The circuit board at the back of a motor's encoder needs a lid, so that fingers, tools and loose wires stay off it while the motor's end cap is open.
- Board: round, 46 mm across. Three M2 screws on a 20 mm radius, at 30, 150 and 270 degrees, hold board and lid together.
- On the axis an M4 cap screw with a 7 mm head is put in and tightened after the lid is on.
- At 90 degrees a cable socket, 9.5 mm wide and 4.3 mm high, lies between 17.3 and 21.4 mm from the axis. Its plug comes in from outside and has a latch to press.
- Parts on the board stand up to 5 mm high.
- The end cap leaves 10.9 mm above the board.
- Up to 100 °C; self-extinguishing.
- One to a motor, 20,000 a year.

I mould it in polycarbonate, V0 grade, which keeps its shape at 100 °C and insulates.

It is a shallow cup over the board, 7.5 mm high with walls and roof of 1.2 mm. That leaves 6.3 mm inside for the parts and more than 3 mm between lid and end cap.

The socket stays outside. A bay 14 mm wide is cut in from the rim to 16 mm from the axis, with its own wall behind, so a finger reaches the plug's latch without the lid coming off. A 9 mm hole in the middle passes the M4 screw and its key.

At the three M2 screws the wall is scalloped inward and leaves ears 1.5 mm thick. The scallops are 5.6 mm wide, room for a 4 mm head. Short screws then clamp lid and board low down, instead of long ones through the roof. One core forms the whole inside.

The part in build123d (millimetres):

```python
"""Encoder cover."""

from math import cos, radians, sin
from build123d import *

DRAFT = 1
CLEAR = {2: 2.4, 2.5: 2.9, 3: 3.4, 4: 4.5, 6: 6.6}  # ISO 273 medium
ENCODER_R = 23
BOARD_SCREW_R = 20
BOARD_SCREW_ANGLE = 30
BOARD_HOLE_D = 9
COVER_H, COVER_WALL, COVER_EAR_T, COVER_SCALLOP_R, BAY_W, BAY_Y = 7.5, 1.2, 1.5, 2.8, 14, 16


def polar(r, angle):
    return r * cos(radians(angle)), r * sin(radians(angle))


def circle_of(r, count, start=0):
    return [polar(r, start + 360 * k / count) for k in range(count)]


def drafted(sketch, height, angle, end_r=0):
    """An extrusion whose sides lean in by angle, and whose far end is rounded by end_r."""
    base = Plane(sketch.faces()[0])
    with BuildPart() as prism:
        extrude(sketch, height)
        ends = prism.faces().filter_by(base)
        draft([face for face in prism.faces() if face not in ends], base, angle)
        if end_r:
            fillet(prism.faces().sort_by(Axis(base.origin, base.z_dir))[-1].edges(), end_r)
    return prism.part


BOARD_SCREWS = circle_of(BOARD_SCREW_R, 3, BOARD_SCREW_ANGLE)


def cover_outline(inset=0, scallops=True):
    """The socket stands outside the cover, in an open bay where a finger reaches the plug's latch."""
    with BuildSketch() as outline:
        Circle(ENCODER_R - inset)
        with Locations((0, BAY_Y - inset)):
            RectangleRounded(BAY_W + 2 * inset, ENCODER_R, 1 + inset, align=(Align.CENTER, Align.MIN), mode=Mode.SUBTRACT)
        if scallops:
            with PolarLocations(BOARD_SCREW_R + 3, 3, BOARD_SCREW_ANGLE):
                SlotCenterToCenter(6, 2 * (COVER_SCALLOP_R + inset), mode=Mode.SUBTRACT)
    return outline.sketch


with BuildPart() as cover:
    add(drafted(cover_outline(), COVER_H, DRAFT))
    extrude(cover_outline(scallops=False), COVER_EAR_T)
    add(drafted(cover_outline(COVER_WALL), COVER_H - COVER_WALL, DRAFT), mode=Mode.SUBTRACT)
    Hole(BOARD_HOLE_D / 2, COVER_H)
    with Locations(BOARD_SCREWS):
        Hole(CLEAR[2] / 2, COVER_EAR_T)

result = cover.part
```
